A flat motor's magnet ring has to be carried on the small sun gear shaft inside it. The wearer's leg turns this rotor when the power is off, so it should be light.

Heights are from the lever's middle plane, along the hip axis.

- Shaft: 5.98 across, ending at 29.3, with a 2 x 2 x 8 parallel key to DIN 6885.
- Bearing 10 x 19 x 5, from 21.2 to 26.2: its inner ring sits on this part, without a press fit.
- Magnet ring: steel, bore 92, outside 95, upper edge at 29.5.
- Sensor magnet: 6 x 2.5, on the axis, resting on the shaft's end.
- Below: the gear cage up to 27.0 within a diameter of 23, with a hole 16 across above the bearing, and windings up to 26.
- Above: a circuit board at 34, with the sensor under it.
- Torque 1.8 N m, and about 5 when the leg hits its end stop; 750 rpm.
- 800 a year.

The magnets must run true to the shaft, so journal, spigot and bore are turned in one chucking. I choose 7075-T6: it has about a third of steel's density and is strong enough for a keyway.

The web lies from 27.5 to 30.3, which clears the gear cage by 0.5. Six windows between radii of 11 and 44 leave spokes 5 wide and take out mass that the leg would have to spin.

The bearing's journal is 9.98, so its ring slides on and is bonded. A spigot of 91.95 centres the magnet ring, which is bonded against a shoulder.

At the end stop 5 N m on a 3 mm radius is 1,700 N. On the key alone, with about 0.8 x 6 mm of flank, that is 350 MPa, too near yield to repeat often. So the bore is bonded to the shaft as well, and the key in its broached keyway is the safeguard. The bore opens to 6.1 above the shaft for the sensor magnet.

The part in build123d (millimetres):

```python
"""Rotor bell."""

import math
from build123d import *

END_PLAY = 0.15  # at another bearing, lower on the sun shaft; it doesn't shape this part
BOND_PLAY = 0.02  # of a seat that is slid together with retaining compound
SUN_D = 6
SUN_Z = (7, 12 + END_PLAY, 12.6, 20.7, 29.3)
SUN_KEY = (2, 8)
KEYWAY_TOP = 4
BELL_BEARING, BELL_BEARING_Z = (10, 19, 5), 21.2  # 6800
ROTOR_D = 95
ROTOR_IRON_T = 1.5
YOKE_Z = (14, 29.5)
SENSOR_MAGNET = (6, 2.5)
BELL_WEB_Z, BELL_TOP, BELL_BOSS, BELL_SPOKES, BELL_SPOKE_W, BELL_WINDOW = 27.5, 30.3, (14, 31.8), 6, 5, (11, 44)


def sin(a):
    return math.sin(math.radians(a))


def cos(a):
    return math.cos(math.radians(a))


def polar(r, *turns):
    return [(r * cos(a), r * sin(a)) for a in turns]


def spread(count, first=0):
    return [first + 360 * k / count for k in range(count)]


def outline(corners):
    """A face from corners (x, y) or (x, y, radius)."""
    face = Face(Wire.make_polygon([c[:2] for c in corners]))
    for x, y, radius in (c for c in corners if len(c) > 2 and c[2]):
        face = face.fillet_2d(radius, [face.vertices().sort_by_distance((x, y, 0))[0]])
    return face if face.normal_at().Z > 0 else -face


def turned(profile):
    """A solid of revolution about Z from corners (r, z) or (r, z, radius)."""
    return Solid.revolve(Plane.XZ * outline(profile), 360, Axis.Z)


def prism(corners, z0, z1, draft=0):
    """An outline raised from z0 to z1; the draft narrows it toward z1."""
    face, way = Pos(0, 0, z0) * outline(corners), Vector(0, 0, z1 - z0)
    if not draft:
        return Solid.extrude(face, way)
    return Solid.extrude_taper(face if z1 > z0 else -face, way, draft)


def rectangle(x0, x1, y0, y1, radius=0):
    return [(x0, y0, radius), (x1, y0, radius), (x1, y1, radius), (x0, y1, radius)]


BELL_JOURNAL = BELL_BEARING[0] - BOND_PLAY
MAGNET_SEAT_D = SENSOR_MAGNET[0] + 0.1
YOKE_BORE = ROTOR_D - 2 * ROTOR_IRON_T
BELL_HUB = [(BELL_JOURNAL / 2 - 0.3, BELL_BEARING_Z), (BELL_JOURNAL / 2, BELL_BEARING_Z + 0.3), (BELL_JOURNAL / 2, BELL_BEARING_Z + BELL_BEARING[2]), (6.1, BELL_BEARING_Z + BELL_BEARING[2]),
            (6.1, BELL_WEB_Z), (YOKE_BORE / 2 - 0.325, BELL_WEB_Z), (YOKE_BORE / 2 - 0.025, BELL_WEB_Z + 0.3), (YOKE_BORE / 2 - 0.025, YOKE_Z[1]), (ROTOR_D / 2, YOKE_Z[1]), (ROTOR_D / 2, BELL_TOP)]
BELL_BACK = [(BELL_BOSS[0] / 2, BELL_TOP), (BELL_BOSS[0] / 2, BELL_BOSS[1])]
BELL_BORE = [(MAGNET_SEAT_D / 2, BELL_BOSS[1]), (MAGNET_SEAT_D / 2, SUN_Z[4]), (SUN_D / 2, SUN_Z[4]), (SUN_D / 2, BELL_BEARING_Z + 0.3), (SUN_D / 2 + 0.3, BELL_BEARING_Z)]


def bell_window():
    with BuildSketch() as window:
        Circle(BELL_WINDOW[1])
        Circle(BELL_WINDOW[0], mode=Mode.SUBTRACT)
        half = 180 / BELL_SPOKES
        tip = BELL_SPOKE_W / 2 / sin(half)
        add(outline([(tip, 0), *[(tip + x, y) for x, y in polar(60, -half, half)]]), mode=Mode.INTERSECT)
        fillet(window.vertices(), 3.1)
    return window.sketch.face()


with BuildPart() as bell:
    add(turned(BELL_HUB + BELL_BACK + BELL_BORE))
    add(prism(rectangle(0, KEYWAY_TOP, -SUN_KEY[0] / 2, SUN_KEY[0] / 2), BELL_BEARING_Z, BELL_BOSS[1]), mode=Mode.SUBTRACT)
    for turn in spread(BELL_SPOKES):
        extrude(Rot(0, 0, turn) * bell_window(), amount=BELL_BOSS[1], mode=Mode.SUBTRACT)

result = bell.part
```
